- Carries the power electronics of a delivery robot, so that they are wired on the bench and dropped in as one unit.
- Datum: centre of the mounting plate below; x right, y rearward.
- Mounting: M5 threads at x ±192, y ±15, under 5 mm spacers. The plate is 90 deep.
- Units with M4 screws: motor driver at (-108, -23), holes ±69 × ±34.5; contactors at (3, 23) and (3, -45), holes ±26 in y; fuses at (±95, 41), holes ±38 in x; resistor at (33, -45), holes ±20 in y.
- Power board at (112, -27), M3 at ±60 × ±40, 10 mm above the tray's underside.
- Room: x ±256, y to 75. An isolator occupies y from 55 on, beyond x 173.
- Load: about 1.1 kg, and shocks from sills.
- 200 a year, indoors.

Every unit must be screwed down from above, since nobody can reach under the tray once it is in. Fourteen M4 clinch nuts and four M3 standoffs are therefore pressed into it, and the 5 mm spacers leave room for the nut heads.

A flat plate is enough. At 400 × 140 × 3 mm it overhangs its front screws by 65 mm, and spans 384 mm between the left and right ones. Under about 1.1 kg of units and its own 0.45 kg it sags by about 0.5 mm in the middle, and by 2 mm in a shock of 4 g. The units' M4 screws must therefore be 8 mm long: through a 3 mm flange and the tray they end level with the nut heads, 3 mm above the mounting plate. Screws of 10 mm would leave only 1 mm, and strike it. Aluminium 5052-H32 is soft enough for clinch hardware and needs no coating indoors.

The outline and all holes are laser cut in one pass, so the hole patterns stay true to each other. Both rear corners are notched, 35 × 12 mm. The right-hand notch leaves 7 mm to the isolator; the left one keeps the plate symmetrical.

The model, in build123d:

```python
"""Electronics tray. z = 0 is its top face; y counts from the robot's middle, so the brief's datum lies at y = 250."""

from build123d import *

BOTH = (1, -1)  # right, left
CORNERS = [(1, -1), (-1, -1), (1, 1), (-1, 1)]  # front right, front left, rear right, rear left
CLEAR = {3: 3.4, 4: 4.5, 5: 5.5, 6: 6.6, 8: 9}  # clearance holes, ISO 273 medium
CLINCH_HOLE = {3: 4.2, 4: 5.4, 5: 6.4, 6: 8.7}
TRAY_X = 200
TRAY_Y = (170, 310)
TRAY_T = 3
TRAY_SCREWS = [(a * 192, y) for y in (235, 265) for a in BOTH]
TRAY_NOTCH = (165, 298)
RESISTOR_AT = (33, 205)
DRIVER_AT, DRIVER, CONTACTORS_AT, FUSES_AT = (-108, 227), (150, 97, 32), [(3, 273), (3, 205)], [(95, 291), (-95, 291)]
BOARD_MARGIN = 5
POWER_AT, POWER_BOARD = (112, 223), (130, 90)


def grid(x, y, at=(0, 0)):
    """Four points, x and y to each side of at."""
    return [(at[0] + a * x, at[1] + b * y) for a, b in CORNERS]


def board_holes(size, centre=(0, 0)):
    return grid(size[0] / 2 - BOARD_MARGIN, size[1] / 2 - BOARD_MARGIN, centre)


DRIVER_HOLES = grid(DRIVER[0] / 2 - 6, DRIVER[1] / 2 - 14)
CONTACTOR_HOLES = [(0, s * 26) for s in BOTH]
FUSE_HOLES = [(s * 38, 0) for s in BOTH]
RESISTOR_HOLES = [(0, s * 20) for s in BOTH]
shifted = lambda points, by: [(x + by[0], y + by[1]) for x, y in points]
TRAY_NUTS = (shifted(DRIVER_HOLES, DRIVER_AT) + [q for k in CONTACTORS_AT for q in shifted(CONTACTOR_HOLES, k)] + [q for k in FUSES_AT for q in shifted(FUSE_HOLES, k)]
             + shifted(RESISTOR_HOLES, RESISTOR_AT))

with BuildPart() as p:
    with BuildSketch():
        with Locations((0, sum(TRAY_Y) / 2)):
            RectangleRounded(2 * TRAY_X, TRAY_Y[1] - TRAY_Y[0], 5)
        with Locations([(s * TRAY_X, TRAY_Y[1]) for s in BOTH]):
            RectangleRounded(2 * (TRAY_X - TRAY_NOTCH[0]), 2 * (TRAY_Y[1] - TRAY_NOTCH[1]), 3, mode=Mode.SUBTRACT)
        for points, d in ((TRAY_SCREWS, CLEAR[5]), (TRAY_NUTS, CLINCH_HOLE[4]), (board_holes(POWER_BOARD, POWER_AT), CLINCH_HOLE[3])):
            with Locations(points):
                Circle(d / 2, mode=Mode.SUBTRACT)
    extrude(amount=-TRAY_T)

result = p.part
```
